A customer's gearbox has to sit true to a belt pulley, and this flange does the centring. It closes one side of an aluminium housing. Measure from the pulley's axis and the housing's side face. The face is 120 mm square about the axis, and its two corners away from the end plate are rounded to 10 mm.

In that face is a 100 H7 register, 3.3 mm deep. A bearing's 95 mm outer ring stands in it, level with the face. The flange must stop the ring endwise without clamping or centring it, and stay off the seal and inner ring. The housing has M5 threads at x = ±30, y = ±50, and M8 threads on a 100 mm square for the gearbox. An end plate stands at x = 60.

The gearbox has an 80 h7 pilot up to 6 mm long. Some come with an adapter that has a 100 mm recess instead. The drive torque is 192 N m. Yearly need: 200.

Three fits have to share one centre: the pilot in the housing, the bore for the gearbox and the spigot for an adapter. I mill the flange from 6061-T6 plate and cut pilot and bore in one set-up. The spigot is on the other side, so I turn the plate over and clock the bore true before I cut it.

The plate is 5 mm thick, with a 100 h7 pilot 3 mm long. The pilot is bored to 96 mm, so it stands 0.5 mm clear round the bearing ring. The face inside leaves the ring 0.15 mm of end float, and a recess 88 mm across keeps the plate off the seal.

Outside, a 100 h7 spigot 2 mm high takes the adapters. Through it runs the 80 H7 bore. A gearbox with its own pilot sits on a loose spacer round the spigot, 7.2 mm from the bearing, so a 6 mm pilot stops 1.2 mm short.

Four countersunk M5 screws hold the flange alone, outside the spigot. The gearbox's M8 screws pass through 9 mm holes into the housing, which takes the torque. The edge at the end plate is 0.4 mm short, so the two never touch.

The spacer is there because the spigot lies wholly over the open register. Without it, a gearbox with its own pilot rests on the spigot, and 2 mm stay open under it at the M8 screws. Tightening them then bends the gearbox's flange and presses the plate toward the bearing ring, where it has only 0.15 mm. I can't fill those 2 mm in the plate itself, as an adapter needs them clear.

So I ask the drive head's designer for a separate spacer with each such gearbox, milled from 6061-T6 to 2.2 mm. It has this plate's outline, but ends 1 mm short of the end plate, as it can shift 0.5 mm on its screws. It has a 101 mm hole for the spigot and four 9 mm holes for the M8 screws. It stands 0.2 mm higher than the spigot, so the screws clamp straight down onto the housing. With an adapter it is left out. The drive head does not have this spacer yet, and until it does, only a gearbox with an adapter may go on.

The model, in CadQuery:

```python
"""Gearbox flange."""

import cadquery as cq

CLEARANCE = {4: 4.5, 5: 5.5, 6: 6.6, 8: 9}
COUNTERSINK = {4: 9, 5: 11.2, 8: 16}  # ISO 10642; M8 to DIN 7991
LEAD_IN = 0.5
HEAD = 120
HEAD_R = 10
HEAD_PLATE_T, HEAD_SEAM = 5, 0.4
GEARBOX_HOLES = [(x, y) for x in (-50, 50) for y in (-50, 50)]
SPIGOT_D, SPIGOT_H = 100, 2  # 100 h7, centres a gearbox adapter with a recess
FLANGE_HOLES = [(x, y) for x in (-30, 30) for y in (-50, 50)]
FLANGE_BORE = 80  # H7, centres a gearbox by its own pilot of 80 h7, up to 6 long; it sits on a loose spacer 2.2 thick, round the spigot
DRIVE_BEARING = (60, 95, 18)  # 6012: bore, outside diameter, width
END_FLOAT = 0.15  # between the bearing's outer ring and the plate
REGISTER_D = 100
PILOT_L = 3
FLANGE_PILOT_D = REGISTER_D - 0.02  # 100 h7: centres the gearbox on the bearings
PILOT_BORE, PILOT_LEAD_IN = DRIVE_BEARING[1] + 1, 0.3  # clear of the outer ring, which the housing alone carries
RECESS_D, RECESS_H = 88, 1.2  # keeps the plate off the seal and the inner ring


def head_outline(seam=0):
    """About the pulley's axis, with the end plate toward +x."""
    return (
        cq.Sketch()
        .push([(-seam / 2, 0)])
        .rect(HEAD - seam, HEAD)
        .reset()
        .vertices("<X")
        .fillet(HEAD_R)
        .reset()
    )


def head_plate(pilot_d, holes, screw):
    """Lies on z = 0; its pilot goes into the housing's register, and the face within stops the bearing's outer ring."""
    pilot = cq.Workplane("XY").circle(pilot_d / 2).extrude(-PILOT_L)
    below = cq.Workplane("XY", origin=(0, 0, -PILOT_L))
    bore = below.circle(PILOT_BORE / 2).extrude(PILOT_L + END_FLOAT)
    recess = below.circle(RECESS_D / 2).extrude(PILOT_L + RECESS_H)
    return (
        cq.Workplane("XY")
        .placeSketch(head_outline(HEAD_SEAM))
        .extrude(HEAD_PLATE_T)
        .union(pilot)
        .faces("<Z")
        .edges()
        .chamfer(LEAD_IN)
        .cut(bore)
        .cut(recess)
        .faces("<Z")
        .edges(cq.selectors.RadiusNthSelector(0))
        .chamfer(PILOT_LEAD_IN)
        .faces(">Z")
        .workplane(origin=(0, 0, 0))
        .pushPoints(holes)
        .cskHole(CLEARANCE[screw], COUNTERSINK[screw], 90)
    )


spigot = cq.Workplane("XY", origin=(0, 0, HEAD_PLATE_T)).circle(SPIGOT_D / 2).extrude(SPIGOT_H)

flange = (
    head_plate(FLANGE_PILOT_D, FLANGE_HOLES, 5)
    .union(spigot)
    .faces(">Z")
    .edges()
    .chamfer(LEAD_IN)
    .faces(">Z")
    .workplane(origin=(0, 0, 0))
    .cskHole(FLANGE_BORE, FLANGE_BORE + 2 * LEAD_IN, 90)
    .faces(">Z")
    .workplane(origin=(0, 0, 0))
    .pushPoints(GEARBOX_HOLES)
    .hole(CLEARANCE[8])
)

result = flange
```
